In the last planetary stage of a robot joint, this fixed internal gear has 60 teeth (module 0.6, 20°, shift −0.3) round three 24-tooth planets on a 10.8 mm orbit, and holds 16.7 N m at peak while the case warms from 20 to 80 °C. Its aluminium housing has a 41.00 mm bore with three 2 mm steel pins along the wall, centred at radius 20.9 mm and at 10°, 130° and 250°. Measured from the front face, which clamps a shim against the housing's shoulder, the planets run from 0.5 to 7.5 mm and the outer ring of a 37 mm ball bearing must find its stop at 7.9 mm; 1,500 gears are needed a year.

A press fit centres the gear, but can't be trusted with the torque. The outside is 41.03 mm, 0.03 mm tight when cold. Over 60 K the aluminium outgrows the steel by 41 × 11e-6 × 60 = 0.027 mm, so hardly any grip is left.

Three 2.05 mm grooves therefore slide along the pins, which can take the whole load at 16.7 / (3 × 0.0209) = 266 N each. About 1.3 mm of steel remains between a groove and the tooth roots.

The width of 7.9 mm covers the planets and makes the rear face the bearing's stop, so no separate spacer is needed.

The gear is turned from 42CrMo4. Its teeth run right through, which lets one broach cut them all. The outside is ground last, located from the teeth, so that the press fit centres the teeth themselves.

The model, in FreeCAD:

```python
"""Output ring gear."""

import math
import FreeCAD as App
import Part
from FreeCAD import Vector

COVER_H = 5.7
LEAD_IN = 0.3
PRESS = 0.03  # on a pressed ring or spline
BOND = 0.05  # glue line, on the diameter
RING_TEETH = 60
PLANETS = 3
PRESSURE_ANGLE = 20
SHIFT = 0.3  # plus on the suns, minus on planets and rings
RING_ADDENDUM = 0.7  # modules; shortened to clear the planets' roots
IN_MODULE, OUT_MODULE = 0.4, 0.6
THINNING = {IN_MODULE: 0.015, OUT_MODULE: 0.01}  # off every tooth; with the planets' play on their pins, 14 arcmin at the output
OUT_RING_D = 41
OUT_RING_W = 7.9
OUT_KEY = (2, 16)  # pins in the front housing: they lead the output ring into its press, key it, and dowel the body
KEY_OFFSET, KEY_ANGLE = 0.4, 10  # their centres, outside the ring
Z_REAR = 43
Z_TOP = Z_REAR + COVER_H
Z_AXIS = Vector(0, 0, 1)


def polar(radius, degrees):
    return Vector(radius * math.cos(math.radians(degrees)), radius * math.sin(math.radians(degrees)), 0)


def ring_bore(module):
    return module * (RING_TEETH - 2 * (SHIFT + RING_ADDENDUM))


def tube(bore, outside, length, inside_edge=LEAD_IN, outside_edge=LEAD_IN):
    """The contour of a plain ring that stands on z = 0."""
    return [(bore, 0, inside_edge), (outside, 0, outside_edge), (outside, length, outside_edge), (bore, length, inside_edge)]


OUTPUT_RING = tube(ring_bore(OUT_MODULE), OUT_RING_D + PRESS, OUT_RING_W)


def corners(contour):
    """A contour's points in the XZ plane, with its chamfers cut."""
    points = [Vector(d / 2, 0, z) for d, z, _ in contour]
    out = []
    for k, (here, (_, _, chamfer)) in enumerate(zip(points, contour)):
        for other in (points[k - 1], points[(k + 1) % len(points)]):
            out.append(here + (other - here).normalize() * chamfer)
    return out


def half_section(contour):
    points = corners(contour)
    return Part.Face(Part.makePolygon(points + points[:1]))


def flank(module, teeth, shift, thinning, r0, r1):
    """(radius, degrees from the tooth's middle) along an involute."""
    alpha = math.radians(PRESSURE_ANGLE)
    base = module * teeth / 2 * math.cos(alpha)
    at_base = (math.pi / 2 + 2 * shift * math.tan(alpha) - thinning / module) / teeth + math.tan(alpha) - alpha
    first, last = (math.sqrt(max((r / base) ** 2 - 1, 0)) for r in (r0, r1))
    rolls = [math.sqrt(first ** 2 + (last ** 2 - first ** 2) * (k / 5) ** 1.5) for k in range(6)]
    return [(base * math.hypot(1, roll), math.degrees(at_base - roll + math.atan(roll))) for roll in rolls]


def spline(points):
    curve = Part.BSplineCurve()
    curve.interpolate(points)
    return curve.toShape()


def broached(module, teeth, shift, thinning, minor, major, first):
    """The hole of an inner gear or spline, with a tooth space at the angle first."""
    side = flank(module, teeth, shift, thinning, minor / 2, major / 2)
    edges = []
    for k in range(teeth):
        middle, pitch = first + k * 360 / teeth, 360 / teeth
        rising, falling = ([polar(r, middle + way * a) for r, a in side] for way in (-1, 1))
        edges += [
            spline(rising),
            Part.Arc(rising[-1], polar(major / 2, middle), falling[-1]).toShape(),
            spline(falling[::-1]),
            Part.Arc(falling[0], polar(minor / 2, middle + pitch / 2), polar(minor / 2, middle + pitch - side[0][1])).toShape(),
        ]
    return Part.Face(Part.Wire(edges))


def ring_teeth(module):
    return broached(module, RING_TEETH, -SHIFT, -THINNING[module], ring_bore(module) - 0.02, module * (RING_TEETH + 2.5 - 2 * SHIFT), 180 / RING_TEETH)


PLANET_ANGLES = [k * 360 / PLANETS for k in range(PLANETS)]

# the section starts in the second tooth space, under a key groove, so that no seam is left on the ring
section = half_section(OUTPUT_RING).rotated(Vector(0, 0, 0), Z_AXIS, 1.5 * 360 / RING_TEETH)
ring = section.revolve(Vector(0, 0, 0), Z_AXIS, 360)

teeth = ring_teeth(OUT_MODULE).translated(Vector(0, 0, -Z_TOP)).extrude(Vector(0, 0, 2 * Z_TOP))
ring = ring.cut(teeth)

# grooves that slide along the pins
key = Part.makeCylinder((OUT_KEY[0] + BOND) / 2, OUT_RING_W + 2, Vector(OUT_RING_D / 2 + KEY_OFFSET, 0, -1))
for a in PLANET_ANGLES:
    ring = ring.cut(key.rotated(Vector(0, 0, 0), Z_AXIS, a + KEY_ANGLE))

result = ring
Part.show(result)
```
